One lace closes three prosthetic fingers. Design the bar that divides its pull, so each finger gets a third even when another is blocked.

Datum: the bar's pivot, x toward the fingers, y toward the thumb. The pivot is a shoulder screw, 3 mm by 7 mm, with a 6 mm head, standing on a slider. The lace comes from -x, round a 7.6 by 2 mm sheave on that screw, and pulls up to 250 N. Its strands swing with the bar and rise toward the wrist.

The index tendon leaves toward (29, 27). One cord serves the other two fingers and leaves toward (30, 2) and (26, -22); a second such sheave on a 3 mm dowel is available for it. All cords are 0.8 mm; those to the fingers fall by 1 to 3 mm on the way. Each finger takes 22 mm of tendon from straight to closed.

The bar must turn 47 degrees each way. The slider's top lies 3.5 mm under the cords' plane and has a stop slot for it: an arc of 4.3 mm radius, its middle line running 44.7 degrees to each side of +x, 2.5 mm wide and 1.65 mm deep. Above y = 20 the cover leaves only 3 mm over the cords' plane.

Two fingers hang on one side and one on the other, so the arms are 12 and 24 mm. The short arm carries the second sheave, which splits its cord's pull evenly. The index tendon loops round a grooved 6 mm post on the long arm.

At 250 N each tendon has 83 N with the bar level, which bends the bar at its pivot with 83 × 24 = 2000 N mm. The bar is 13 mm wide and 7 mm thick, less a 2.4 mm sheave slot, so the stress is roughly 16 MPa. Sintered PA12 carries that, and lets me print the slots in one piece.

The slots fan out sideways and flare at 20 degrees on the side where the cords slope, to make room for the cords. The pivot bore is reamed to 3.1 mm to run, the dowel's to 2.95 mm to grip. The screw head sinks 0.3 mm, which is the bar's end play. The long arm thins to 4.4 mm under the cover. A 2 mm peg in the slider's slot stops the bar at 48 degrees.

With a straight long arm, the bar would give each finger a third only near level. With the index finger straight and the others closed, its tendon would pull slantwise on a lever of about 8 mm, where an even share needs 18: it would take about half the pull and leave the others a quarter each. The cord to (30, 2) would also rub on the lace's sheave: at 47 degrees it passes 3.6 mm from the pivot and needs 4.2.

So the post is swept back by 15 degrees, to (-6.2, 23.2), and the fingers turn the bar by 40 degrees at most. With only the index finger straight, its lever is 20.2 mm against 4.8 + 14.2 = 19 mm for the other two cords, so it gets 19 / (19 + 2 × 20.2) = 32 percent. With only that finger closed, it is 18.6 mm against 8.1 + 7.1 = 15.2 mm, which gives 29 percent. Each finger thus gets 29 to 36 percent, and the cord to (30, 2) passes the pivot at 4.8 mm. Beyond 42 degrees it would still rub, but no finger takes the bar that far.

The arm bends back only beyond the hub: swept from the pivot on, it would lie in the lace's way when only the index finger is closed. What stands back behind the hub reaches just 1.6 mm below the cords' plane, to pass over the hand shell's collar, which ends 1.9 mm below it. The groove round the post is open through the arm's front edge, or the index tendon would chafe there when only that finger is closed. The cord to (26, -22) then swings by 71 degrees in the bar, so its slot fans out by 72.

The model, in CadQuery:

```python
"""Balance bar. From its pivot, in the plane of the cords. The long arm pulls the index tendon; the short one, by a sheave, the cord of the other two fingers."""

import math
import cadquery as cq

GAP = 0.3  # between printed faces that move
RUNNING_BORE = 3.1
PRESS_BORE = 2.95
LEAD_IN = 0.3
CORD_WAY = 2.4
SMALL_WHEEL_RIM = 7.6
SHEAVE_SLOT = 2.4
SHEAVE_GAP = 0.4
BAR_T = 7
BAR_W = 13
BAR_SHORT = 12
BAR_LONG = 24
BAR_HUB = 14  # the bar is straight up to here, where the lace swings out of it
BAR_SWEEP = 15  # the post stands back by this angle, so that the pull stays even as the bar turns
BAR_HEEL = 1.6  # what stands back behind the hub reaches only so far below the cords, to pass over the collar of the hand shell
BAR_END_R = 4.2
BAR_END_T = 4.4
BAR_SWING, PEG_X, PEG_D, PEG_H = 48, 4.3, 2, 1.4  # the fingers turn the bar by 40 degrees at most, so the peg never carries the pull
EYE_POST_D, EYE_GROOVE, EYE_FAN = 6, 1.6, 30  # the index tendon's eye lies round this post; its groove is open to the front, down to this angle
FLARE_ANGLE, FLARE_TOP, LOOP_FAN = 20, 2.4, (72, 50)  # the bar's slots open upward for the lace and downward for the finger cords; the sweep of the cords to (26, -22) and (30, 2)
BAR_SCREW_HEAD_D = 6
BAR_FLOAT = 0.3
SHEAVE_ROOM = SMALL_WHEEL_RIM / 2 + SHEAVE_GAP


def polar(radius, angle):
    return radius * math.cos(math.radians(angle)), radius * math.sin(math.radians(angle))


def bent(radius, angle):
    """A point at an angle from +X toward -Y."""
    return polar(radius, -angle)


def turned(outline):
    """A solid of revolution about Z from its outline (radius, z)."""
    return cq.Workplane("XZ").polyline(outline).close().revolve(360, (0, 0), (0, 1))


def bore(diameter, start, end):
    """A hole along Z with a lead-in at both mouths."""
    r = diameter / 2
    return turned([(0, start - 0.5), (r + LEAD_IN + 0.5, start - 0.5), (r, start + LEAD_IN), (r, end - LEAD_IN), (r + LEAD_IN + 0.5, end + 0.5), (0, end + 0.5)])


def strand_room(left, right):
    """The room of a sheave in the bar, and of its two strands, which leave toward +X, swing so far to each side and rise."""
    half, flare_end = SHEAVE_SLOT / 2, SHEAVE_ROOM + (FLARE_TOP - SHEAVE_SLOT / 2) / math.tan(math.radians(FLARE_ANGLE))
    first, last = bent(SHEAVE_ROOM, 90 + right), polar(SHEAVE_ROOM, 90 + left)
    room = (
        cq.Workplane("XY")
        .moveTo(*last)
        .move(*polar(2 * BAR_W, left))
        .lineTo(*last)
        .threePointArc(polar(SHEAVE_ROOM, 180 + (left - right) / 2), first)
        .line(*bent(2 * BAR_W, right))
        .close()
        .extrude(BAR_T, both=True)
    )
    return room.intersect(turned([(0, -half), (2 * BAR_W, -half), (2 * BAR_W, FLARE_TOP), (flare_end, FLARE_TOP), (SHEAVE_ROOM + 0.1, half), (0, half)]))


half, high = BAR_W / 2, BAR_T / 2
eye_x, eye_y = polar(BAR_LONG, 90 + BAR_SWEEP)
bar = (
    cq.Workplane("XY")
    .moveTo(-half, BAR_HUB)
    .lineTo(eye_x - BAR_END_R, eye_y)
    .threePointArc((eye_x, eye_y + BAR_END_R), (eye_x + BAR_END_R, eye_y))
    .lineTo(half, BAR_HUB)
    .lineTo(half, -BAR_SHORT)
    .threePointArc((0, -BAR_SHORT - half), (-half, -BAR_SHORT))
    .close()
    .extrude(high, both=True)
)

# the long arm thins under the cover
flank = [(-BAR_LONG, high), (BAR_HUB, high), (eye_y - BAR_END_R, BAR_END_T / 2), (eye_y + 2, BAR_END_T / 2), (eye_y + BAR_END_R + 0.2, BAR_END_T / 2 - 0.6)]
bar = bar.intersect(
    cq.Workplane("YZ").polyline([(y, -z) for y, z in flank] + flank[::-1]).close().extrude(BAR_W, both=True)
)
bar = bar.cut(
    cq.Workplane("XY").box(BAR_W, BAR_LONG, high, centered=False).translate((-half - BAR_W, BAR_HUB, -BAR_HEEL - high))
)
bar = bar.union(cq.Workplane("XY", origin=(PEG_X, 0, -high)).circle(PEG_D / 2).extrude(-PEG_H))

bar = bar.cut(strand_room(BAR_SWING, BAR_SWING).rotate((0, 0, 0), (0, 0, 1), 180))
bar = bar.cut(strand_room(*LOOP_FAN).rotate((0, 0, 0), (1, 0, 0), 180).translate((0, -BAR_SHORT, 0)))
bar = bar.cut(cq.Workplane("XY", origin=(0, 0, high)).circle(BAR_SCREW_HEAD_D / 2 + GAP).extrude(-BAR_FLOAT))
bar = bar.cut(bore(RUNNING_BORE, -high, high - BAR_FLOAT))
bar = bar.cut(bore(PRESS_BORE, -high, high).translate((0, -BAR_SHORT, 0)))

# the groove round the post, open through the arm's front edge
eye = cq.Plane(origin=(eye_x, eye_y, 0), xDir=(*bent(1, EYE_FAN), 0), normal=(0, 0, 1))
groove = (
    cq.Workplane(eye)
    .circle(EYE_POST_D / 2 + CORD_WAY)
    .extrude(EYE_GROOVE / 2, both=True)
    .union(cq.Workplane(eye).box(2 * BAR_W, EYE_POST_D + CORD_WAY, EYE_GROOVE, centered=(False, True, True)))
    .cut(cq.Workplane(eye).circle(EYE_POST_D / 2).extrude(EYE_GROOVE, both=True))
)
result = bar.cut(groove)
```
